In the base of an indoor robot, 1,500 a year, a frame must hold the 5 kg battery from above and carry the 0.42 kg motor driver. Datum is the robot's axis at the top of two castor bridges, which have M4 threads 104 mm fore and aft, 30 to each side. The pack, 160 wide and 110 long, is centred 27 mm back, and its top is 112 mm up with 4 mm of squeezed foam above. The deck starts at 127 mm, and suspension blocks begin 114.5 mm to each side. The driver, 150 mm wide, hangs behind the pack on four M4, 65 mm aside, 14 and 100 mm up; its case may start 90 mm back or further. Battery leads rise 68 mm left and 12 back, both wheel cables need a tie point about 97 aside and 25 back, and sensor cables drop 76 right and 80 forward.

A bridge over the pack with a foot on each castor bridge does both jobs in one piece. I cut and bend it from 1.5 mm DC01 and zinc plate it. All four bends are parallel, with the feet bent first.

The roof's underside is at 112 + 4 = 116 mm, so the foam stays squeezed, and 9.5 mm remain to the deck. The legs stand 90 mm fore and aft. The rear one is 164 mm wide to back the driver, with holes for four clinch nuts.

The front leg and the roof before it are only 110 mm wide, which leaves the sensor cables their way down. Beside the pack the roof widens to 220 mm, 4.5 mm short of the suspension blocks. These wings carry the tie slots for the wheel cables.

Four 7.1 mm holes take hanging pegs, one at each side of the pack and two ahead of it, where a stop throws it. A 30 mm hole passes the battery leads.

The part in OpenSCAD (millimetres):

```openscad
// Battery guard. The origin is on the floor under the robot's axis, 101 below the tops of the castor bridges; +y is forward.

$fn = 96;

WALL = 3;
RING_Z1 = 231;
SKIRT_Z = 32;
CLEAR_M4 = 4.5;
TIE_SLOT = [7, 3.2];
TIE_SLOT_PITCH = 10;
CLINCH_HOLE = 5.4;
PLATE_Z = SKIRT_Z + WALL;
DECK_T = 3;
DECK_TOP = RING_Z1;
DECK_Z = DECK_TOP - DECK_T;
CASTOR_H = 95;
BRIDGE_T = 6;
BRIDGE_TOP = CASTOR_H + BRIDGE_T;
BATTERY_W = 160;
BATTERY_L = 110;
BATTERY_H = 174;
BATTERY_Y = -27;  // set back, it balances the computer and the lidar
PEG_D = 7.1;
PEG_PLAY = 1;
PAD_T = 6;
PAD_SQUEEZE = 2;
BATTERY_Z = PLATE_Z + PAD_T - PAD_SQUEEZE;
GUARD_T = 1.5;
GUARD_Y = 90;
GUARD_TOE_Y = 112;
GUARD_EDGE = [[82, -GUARD_TOE_Y], [82, -40], [110, -40], [110, 12], [55, 12], [55, GUARD_TOE_Y]];  // x, y: one side, from above
GUARD_CORNER_R = 4;
GUARD_Z = BATTERY_Z + BATTERY_H + PAD_T - PAD_SQUEEZE;
GUARD_SCREW_X = 30;
GUARD_SCREW_Y = 104;
DRIVER_Z = 158;
DRIVER_HOLES = [130, 86];
BATTERY_GROMMET = [-68, -12];
GUARD_TIES = [for (x = [-97, 97]) [x, -25, 90]];  // x, y, heading of the bundle
GROMMET_HOLE = 25;
FAR = 300;  // beyond the part's outline
eps = 0.1;

function grid(w, h, x = 0, y = 0) = [for (i = [-1, 1], k = [-1, 1]) [x + i * w / 2, y + k * h / 2]];

function reversed(list) = [for (i = [len(list) - 1 : -1 : 0]) list[i]];

// An outline from its points on the +x side.
function mirrored(half) = concat(half, [for (p = reversed(half)) [-p[0], p[1]]]);

function unit(v) = v / norm(v);
function left(v) = [-v[1], v[0]];

// A line with right-angled bends of radius r, moved d to its left.
function bent(line, r, d) =
    let (n = len(line) - 1)
    [
        line[0] + d * left(unit(line[1] - line[0])),
        for (i = [1 : n - 1])
            let (
                u = unit(line[i - 1] - line[i]),
                v = unit(line[i + 1] - line[i]),
                centre = line[i] + r * (u + v),
                bend_r = r - d * cross(v, u)
            )
            for (a = [0 : 360 / $fn : 90])
                centre - bend_r * (cos(a) * v + sin(a) * u),
        line[n] + d * left(unit(line[n] - line[n - 1]))
    ];

// Round holes, as a sketch to subtract.
module holes(points, d) {
    for (p = points)
        translate(p) circle(d = d);
}

// Pairs of slots, each leaving a bridge for a cable tie.
module tie_slots(ties, slot = TIE_SLOT, pitch = TIE_SLOT_PITCH) {
    for (tie = ties)
        translate([tie[0], tie[1]])
            rotate(tie[2])
                for (y = [-pitch / 2, pitch / 2])
                    hull()
                        for (i = [-1, 1])
                            translate([i * (slot[0] - slot[1]) / 2, y])
                                circle(d = slot[1]);
}

// The section of a sheet that is bent along a middle line (y, z), with an inside radius of one thickness.
module folded(line, thickness) {
    r = 1.5 * thickness;
    polygon(concat(
        bent(line, r, thickness / 2),
        reversed(bent(line, r, -thickness / 2))
    ));
}

GUARD_SCREWS = grid(2 * GUARD_SCREW_X, 2 * GUARD_SCREW_Y);
BATTERY_PEGS = mirrored([
    [(BATTERY_W + PEG_D) / 2 + PEG_PLAY, 2],
    [40, BATTERY_Y + (BATTERY_L + PEG_D) / 2 + PEG_PLAY]
]);
GUARD_HALF = [
    [GUARD_TOE_Y + eps, BRIDGE_TOP + GUARD_T / 2],  // the plan trims the toes
    [GUARD_Y + GUARD_T / 2, BRIDGE_TOP + GUARD_T / 2],
    [GUARD_Y + GUARD_T / 2, GUARD_Z + GUARD_T / 2]
];
GUARD_LINE = mirrored(GUARD_HALF);
DRIVER_SCREWS = grid(DRIVER_HOLES[0], DRIVER_HOLES[1], 0, DRIVER_Z);

module plan() {
    difference() {
        // outer corners, then inner ones
        offset(r = GUARD_CORNER_R) offset(delta = -GUARD_CORNER_R)
            offset(r = -GUARD_CORNER_R) offset(delta = GUARD_CORNER_R)
                polygon(mirrored(GUARD_EDGE));
        holes(GUARD_SCREWS, CLEAR_M4);
        holes([BATTERY_GROMMET], GROMMET_HOLE + 5);
        holes(BATTERY_PEGS, PEG_D);
        tie_slots(GUARD_TIES);
    }
}

module guard() {
    difference() {
        intersection() {
            rotate([90, 0, 90])
                linear_extrude(2 * FAR, center = true)
                    folded(GUARD_LINE, GUARD_T);
            linear_extrude(DECK_Z) plan();
        }
        rotate([90, 0, 0])
            linear_extrude(GUARD_TOE_Y)
                holes(DRIVER_SCREWS, CLINCH_HOLE);
    }
}

guard();
```
